All cables of a welding robot enter through one panel at the back of its cast base. Measure from the panel's centre: u to the robot's left, v down.
- The base's back is 276 mm wide over its rounded corners and 134 mm high, flat for at least 250 mm across where the panel sits, with a 220 × 90 mm opening and tapped M5 holes at (±116, ±51) and (0, ±51).
- Two heavy-duty sockets, one of them with the motors' 200 V, go on the left half. Each has a 32 × 62 mm body that passes through, a 43 × 93 mm flange and four M4 screws on 32 × 83 mm. Their levers need 60 mm between centres.
- On the right half go three round sockets with nuts behind: 22 mm for welding current, 20 mm for control, 12 mm for gas. Their flanges are 7 mm wider.
- Also on the right, a 96 × 60 mm hatch, 3 mm thick, with four M3 × 6 screws on 70 × 50 mm carries an 88 × 38 mm circuit board on its inner side. It must come out from outside.
- Spatter and daily plugging; 4,000 a year.

One flat panel does the job, so it is laser-cut from 4 mm S355, tapped and powder-coated. The M4 and M3 screws each find nearly six turns of thread in it, so sockets and hatch need no loose nuts for their screws. But powder insulates, and plain screws on a fully coated panel wouldn't surely bond it to the earthed base, so a loose 200 V core could make it live. A ring 12 mm across is therefore masked bare on the outer face round the M5 hole at (0, −51), and that hole's screw has a serrated washer, 10 mm across, under its head, which bites into the steel. The screw carries the earth on into the base, so it goes in without locking compound, and the base's thread there must be kept free of paint.

The outline is 248 × 116 mm, which covers the base's opening and leaves metal round the six M5 holes. The heavy sockets sit at u 89 and 26, 63 mm apart, so their levers close. Their windows are 35 × 65 mm, 1.5 mm clear of the bodies all round.

The other half is shared by height. The three round holes lie in a row at v −26, and the hatch is centred at v 20, just clear of the welding socket's flange. Its window is 90 × 40 mm, so the board passes with 1 mm to spare on each side, and the hatch still laps the edge all round.

The model, in CadQuery:

```python
"""Connector plate."""

import cadquery as cq


def grid(w, h, x=0, y=0):
    return [(x + i * w / 2, y + j * h / 2) for i, j in ((1, 1), (-1, 1), (-1, -1), (1, -1))]


PLATE_SIZE = (248, 116)
PLATE_HOLES = grid(232, 102) + [(0, 51), (0, -51)]  # the last earths the plate: its outer face is masked bare there, 12 across, for a serrated washer
SHEET = 4
MAIN_SOCKETS, SOCKET_WINDOW, SOCKET_SCREWS = [(89, 0), (26, 0)], (35, 65), (32, 83)  # heavy-duty size 10B, with room for the hoods' levers
WELD_SOCKET, USER_SOCKET, GAS_SOCKET = (-32, -26, 22), (-66, -26, 20), (-94, -26, 12)  # place and hole
BOARD_AT = (-60, 20)
SOCKET_HOLES = [p for u, v in MAIN_SOCKETS for p in grid(*SOCKET_SCREWS, u, v)]
HATCH_WINDOW = (90, 40)
HATCH_SCREWS = (70, 50)


def rounded_plate(size, radius, points=((0, 0),)):
    return cq.Workplane("XY").pushPoints(points).rect(*size).extrude(SHEET).edges("|Z").fillet(radius)


plate = (
    rounded_plate(PLATE_SIZE, 6)
    .cut(rounded_plate(SOCKET_WINDOW, 2, MAIN_SOCKETS))
    .cut(rounded_plate(HATCH_WINDOW, 1, [BOARD_AT]))
    .faces(">Z")
    .workplane(origin=(0, 0, SHEET))
    .pushPoints(PLATE_HOLES)
    .hole(5.5)  # M5 clearance
    .pushPoints(SOCKET_HOLES)
    .hole(4)  # M4 thread
    .pushPoints(grid(*HATCH_SCREWS, *BOARD_AT))
    .hole(3)  # M3 thread
)
for u, v, d in (WELD_SOCKET, USER_SOCKET, GAS_SOCKET):
    plate = plate.pushPoints([(u, v)]).hole(d + 0.3)

result = plate
```
